Each syringe pump in a laboratory robot is driven by a NEMA 17 lead screw motor, which hangs upright behind the pump's frame plate. Design the piece that holds the motor to that plate. The motor is 42.3 mm square, with a 22 mm pilot and M3 threads on a 31 mm square. Its axis is 23 mm behind the plate's rear face. Two M3 screws come through the plate from the front, 7 mm either side of the axis and 4 mm above the motor's mounting face, and reach 7.3 mm past the plate. The travelling nut comes down to 19.5 mm above the mounting face. The rail block that guides it runs on the plate's rear face, stands 10 mm off it, begins 16 mm to the right of the axis as seen from the front, and comes down to 14 mm above the mounting face. If the syringe jams, the screw pushes or pulls with 220 N along its axis. Pumps stand side by side at 66 mm, and to the left of the first one the side of the pump box is 22 mm from the motor's axis. There are four in a robot and 1,200 a year.

The motor's push acts 23 mm from the plate, so a jam bends this joint with 220 x 23 = 5,060 N mm. A plain block takes it: 6061-T6, 43 mm wide, 45 mm deep and 8 mm thick. At the plate that gives 11 MPa.

The thickness puts the two M3 threads at mid-height, 4 mm from either edge. Prying about that edge, they share 5,060 / 4 = 1,265 N, or about 630 N each. The screws can carry it if well tightened, but this is the joint's weakest point. The threads are 8.5 mm deep for the 7.3 mm that the screws reach.

The 22 mm bore centres the motor, and the block's square underside keeps the lead screw parallel to the plate. Four 3.4 mm holes take its screws from above. With 3 mm heads the stack is 11 mm high, which leaves 8.5 mm under the nut. The rail block passes over the edge of one head with 14 - 11 = 3 mm to spare, so the block can't grow much thicker. The block just covers the motor's flange and keeps well inside the 66 mm pitch. Beside the first pump it clears the box's side by only 22 - 21.5 = 0.5 mm, so it can't grow wider either.

The part in CadQuery (millimetres):

```python
"""Pump shelf, with z up. The origin is at the pump's valve: the plate's rear face is y = 10, the motor's axis x = -8, y = 33, and its mounting face z = -218."""

import math
import cadquery as cq

PITCH = {2: 0.4, 2.5: 0.45, 3: 0.5, 4: 0.7, 5: 0.8, 8: 1.25, 6.35: 0.907}
CLEAR = {2: 2.4, 2.5: 2.9, 3: 3.4, 4: 4.5, 5: 5.5, 8: 9}
LEAD_IN = 0.4
PUMP_NEMA17 = (42.3, 34, 31, 3, 4.5, 22, 8, 112)
FRAME_Z = (-218, 27)
FRAME_Y = 10
SHELF_T = 8
LEAD_SCREW_X = -8
LEAD_SCREW_Y = 33


def core(d):
    return round((d - PITCH[d]) * 20) / 20


def blind_tap(origin, d, depth):
    """A cutter for a tapped hole that runs along +y from the origin."""
    r = core(d) / 2
    drilled = depth + 2 * PITCH[d]
    return (
        cq.Workplane("XY", origin=origin)
        .polyline([
            (0, 0),
            (d / 2, 0),
            (d / 2, depth),
            (r, depth),
            (r, drilled),
            (0, drilled + r / math.tan(math.radians(59))),
        ])
        .close()
        .revolve(360, (0, 0, 0), (0, 1, 0))
    )


shelf = (
    cq.Workplane("XY", origin=(LEAD_SCREW_X, FRAME_Y, FRAME_Z[0]))
    .box(43, LEAD_SCREW_Y + 22 - FRAME_Y, SHELF_T, centered=(True, False, False))
)

top = cq.Plane(origin=(LEAD_SCREW_X, LEAD_SCREW_Y, FRAME_Z[0] + SHELF_T))

# A seat with a lead-in at its mouth.
shelf = shelf.copyWorkplane(cq.Workplane(top)).hole(PUMP_NEMA17[5])
shelf = shelf.faces("<Z").edges("%CIRCLE").chamfer(LEAD_IN)

shelf = (
    shelf.copyWorkplane(cq.Workplane(top))
    .rarray(PUMP_NEMA17[2], PUMP_NEMA17[2], 2, 2)
    .hole(CLEAR[3])
)

for x in (LEAD_SCREW_X - 7, LEAD_SCREW_X + 7):
    shelf = shelf.cut(blind_tap((x, FRAME_Y, FRAME_Z[0] + SHELF_T / 2), 3, 8.5))

result = shelf
```
